Each driven wheel of a field robot hangs from a vertical kingpin, or from a fixed post on the same axis. Two of these braces tie the upright plate that carries the hub to the horizontal plate above it. Datum: where kingpin axis and wheel axis cross.

- Upright plate: inner face 50 mm outboard, 200 mm wide, from 90 below to 83 above.
- Top plate: underside 83 above, reaching 55 mm inboard.
- A gearbox with a 130 mm square flange slides in between the pair from inboard.
- A 2 mm sheet motor cover has its inner faces 80 mm either side of the wheel axis. It reaches to 22 mm inboard of the datum, and its lower edge is 70 below. Two M6 x 10 screws a side, reached only from outside, sit 36 inboard, at 45 below and 15 above.
- Load: 3 kN upward, 130 mm outboard, with 1.5 kN sideways at the soil, 475 below.
- Mud and stones. 400 a year.

The gearbox flange ends 65 mm from the wheel axis and the cover starts at 80. An 8 mm plate against the cover fills 72 to 80 and leaves the flange 7 mm.

The brace is a flat plate, laser-cut from S235 and welded to both neighbours. It runs from 50 mm outboard to 50 inboard, so the pair offers two sections of 8 x 100 mm under the top plate. The moment there is 3 x 0.13 + 1.5 x 0.558 = 1.23 kN m. Over 26,700 mm³ that is 46 MPa, even if the upright plate gives no help.

Its lower edge slopes. Outboard it stops 8 mm short of the upright plate's edge, which leaves a ledge for the weld. Inboard it ends level with the cover, 70 mm below the axis.

Nobody can hold a nut behind the cover's screws, so both holes are tapped M6. The screws, less 2 mm of sheet, use the full 8 mm of thread.

The model, in CadQuery:

```python
"""Knuckle side, drawn flat: x points outboard and y up from the datum; z runs through the thickness, from one face."""

import cadquery as cq

KNUCKLE_Y = 50
KNUCKLE_LOW = -90
KNUCKLE_HIGH = 83
KNUCKLE_SIDE_T = 8
COVER_H = 70
COVER_SCREWS = [(-36, -45), (-36, 15)]

result = (
    cq.Workplane("XY")
    .polyline([(-KNUCKLE_Y, -COVER_H), (KNUCKLE_Y, KNUCKLE_LOW + 8), (KNUCKLE_Y, KNUCKLE_HIGH), (-KNUCKLE_Y, KNUCKLE_HIGH)])
    .close()
    .extrude(KNUCKLE_SIDE_T)
    .cut(cq.Workplane("XY").pushPoints(COVER_SCREWS).circle(6 / 2).extrude(KNUCKLE_SIDE_T))
)
```
